The fixed half of a flameproof cable gland screws into an enclosure, houses the cable seal and takes the nut that squeezes it. Heights count down from the rim where the nut stops.

- Wall: tapped M20 × 1.5, 10 mm thick or more. Male thread 15 mm long under a flat shoulder; 5 threads and 8 mm engaged; fitted at 25 N m by spanner.
- Nut: M17 × 1.25, thread reaching 9.5 mm down at the stop; plain 15 mm nose reaching 15 mm.
- Below the nose: a 0.8 mm washer, then a rubber ring 15.2 mm across, 5.1 mm long at the stop, on a flat seat.
- Below the seat: a bush spigot 12.1 mm across; cables to 12 mm.
- Rim at most 20 mm above the wall; 30 mm circle.
- Thrust 2,900 N; rubber pressure to 42 MPa.
- Earth path equal to 12 mm² of copper.
- Outdoors, −55 to 130 °C; 20,000 a year.

The stack fixes the seat 15 + 0.8 + 5.1 = 20.9 mm below the rim. With the rim limited to 20 mm above the wall, the seat must fall below the shoulder, inside the entry spigot. I accept that and keep the rim at 14.3 mm.

The chamber is 15.2 mm across. Under the 18.2 mm thread undercut the wall is 1.5 mm, and 42 MPa gives 42 × 7.6 / 1.5 = 213 MPa of hoop stress. Drawn brass C360 yields at about 310 MPa. The inner thread's 15.7 mm core lets the ring through.

The undercut lets the shoulder seat fully and still leaves 8.2 mm of thread in a 10 mm wall. The collar is 19 mm outside; its 56.5 mm² equals 14.7 mm² of copper.

The body is turned from 24 mm hexagon bar, so the spanner flats need no milling. Chamber, seat and inner thread share one chucking, which keeps them in line. The cable mouth is rounded to spare the sheath.

The part in FreeCAD (millimetres):

```python
"""Entry body. Heights count up from the tip of the entry thread; the rim is at 29.3."""

import math

import FreeCAD as App
import Part
from FreeCAD import Vector

HEX_AF = 24  # spanner size, ISO 272
HEX_CORNER_D = 26.4
HEX_FACE_D = 23.8  # flat underside of the hexagon
EDGE = 0.2
BLEND_R = 1
FLANK = 30  # a thread's flank, from the end face
CABLE_BORE = 12.3  # passes a 12 mm cable
MOUTH_FLARE, MOUTH_R = 0.3, 0.5  # spare the sheath
BODY_L = 29.3
ENTRY_D = 20
ENTRY_L = 15
TIP_D = 18
UNDERCUT_D, UNDERCUT_W, UNDERCUT_R = 18.2, 1.3, 0.75  # leaves eight full threads, IEC 60079-1
BODY_HEX_H, BODY_CONE = 5, 15
COLLAR_D = 19
PRESS_D = 17
PRESS_CORE = 15.7
PRESS_MOUTH_D = 17.4
PRESS_DEPTH, CORE_DEPTH = 10, 10.5
CHAMBER_D, CHAMBER_LEAD = 15.2, 60  # plain bore under the thread, with a cone that leads the ring in
SEAT_R = 0.3  # the seat is flat, so that the ring cannot slide off it
TRAVEL = 5  # the nut's, from slack until its hexagon meets the rim
SPIGOT_L = 15
RING_L = 10.2
RING_NIP = 0.1  # the finger-tight nut shortens the free ring by this
WASHER_T = 0.8


def rise(d1, d2, angle=45):
    """Height of a cone between two diameters; the angle counts from the end face."""
    return abs(d1 - d2) / 2 * math.tan(math.radians(angle))


BODY_HEX_Z = ENTRY_L + rise(HEX_FACE_D, HEX_CORNER_D, BODY_CONE)
BODY_HEX_TOP = BODY_HEX_Z + BODY_HEX_H
NUT_Z = BODY_L + TRAVEL - SPIGOT_L
CORE_Z = BODY_L - CORE_DEPTH
WASHER_Z = NUT_Z - WASHER_T
SEAT_Z = WASHER_Z + RING_NIP - RING_L
BORE_MOUTH = [
    (CABLE_BORE + 2 * MOUTH_FLARE, 0),
    (CABLE_BORE, MOUTH_FLARE, MOUTH_R),
]
BODY_TIP = [
    (TIP_D, 0),
    (ENTRY_D, rise(TIP_D, ENTRY_D)),
]
BODY_UNDERCUT = [
    (ENTRY_D, ENTRY_L - UNDERCUT_W - rise(UNDERCUT_D, ENTRY_D, FLANK)),
    (UNDERCUT_D, ENTRY_L - UNDERCUT_W, UNDERCUT_R),
    (UNDERCUT_D, ENTRY_L, UNDERCUT_R),
]
BODY_SHOULDER = [
    (HEX_FACE_D, ENTRY_L),
    (HEX_CORNER_D, BODY_HEX_Z),
]
BODY_COLLAR = [
    (HEX_CORNER_D, BODY_HEX_TOP),
    (COLLAR_D, BODY_HEX_TOP + rise(HEX_CORNER_D, COLLAR_D, BODY_CONE), BLEND_R),
    (COLLAR_D, BODY_L - EDGE),
    (COLLAR_D - 2 * EDGE, BODY_L),
]
BODY_CHAMBER = [
    (CABLE_BORE, SEAT_Z, SEAT_R),
    (CHAMBER_D, SEAT_Z),
    (CHAMBER_D, CORE_Z - rise(CHAMBER_D, PRESS_CORE, CHAMBER_LEAD)),
    (PRESS_CORE, CORE_Z),
    (PRESS_CORE, BODY_L - rise(PRESS_CORE, PRESS_MOUTH_D)),
    (PRESS_MOUTH_D, BODY_L),
]


def half_section(contour):
    """The face between a contour and the axis."""
    points = [Vector(0, d / 2, z) for d, z, *_ in contour]
    points = [Vector(0, 0, contour[0][1]), *points, Vector(0, 0, contour[-1][1])]
    edges = []
    start = points[0]
    for i, (d, z, *radius) in enumerate(contour, 1):
        corner = points[i]
        if radius:
            r = radius[0]
            back = (points[i - 1] - corner).normalize()
            ahead = (points[i + 1] - corner).normalize()
            half_angle = back.getAngle(ahead) / 2
            trim = r / math.tan(half_angle)
            inward = (back + ahead).normalize()
            arc_start = corner + back * trim
            arc_middle = corner + inward * (r / math.sin(half_angle) - r)
            arc_end = corner + ahead * trim
            edges.append(Part.LineSegment(start, arc_start).toShape())
            edges.append(Part.Arc(arc_start, arc_middle, arc_end).toShape())
            start = arc_end
        else:
            edges.append(Part.LineSegment(start, corner).toShape())
            start = corner
    edges.append(Part.LineSegment(start, points[-1]).toShape())
    edges.append(Part.LineSegment(points[-1], points[0]).toShape())
    return Part.Face(Part.Wire(edges))


outside = half_section(BODY_TIP + BODY_UNDERCUT + BODY_SHOULDER + BODY_COLLAR)
inside = half_section(BORE_MOUTH + BODY_CHAMBER)

hex_r = HEX_AF / 2 / math.cos(math.radians(30))
hexagon = Part.makePolygon([
    Vector(hex_r * math.cos(math.radians(a)), hex_r * math.sin(math.radians(a)), 0)
    for a in (0, 60, 120, 180, 240, 300, 0)
])
body = Part.Face(hexagon).extrude(Vector(0, 0, BODY_L))
body = body.common(outside.revolve(Vector(0, 0, 0), Vector(0, 0, 1), 360))
body = body.cut(inside.revolve(Vector(0, 0, 0), Vector(0, 0, 1), 360))
body = body.cut(Part.makeCylinder(PRESS_D / 2, PRESS_DEPTH, Vector(0, 0, BODY_L - PRESS_DEPTH)))  # compression thread

result = body
Part.show(result)
```
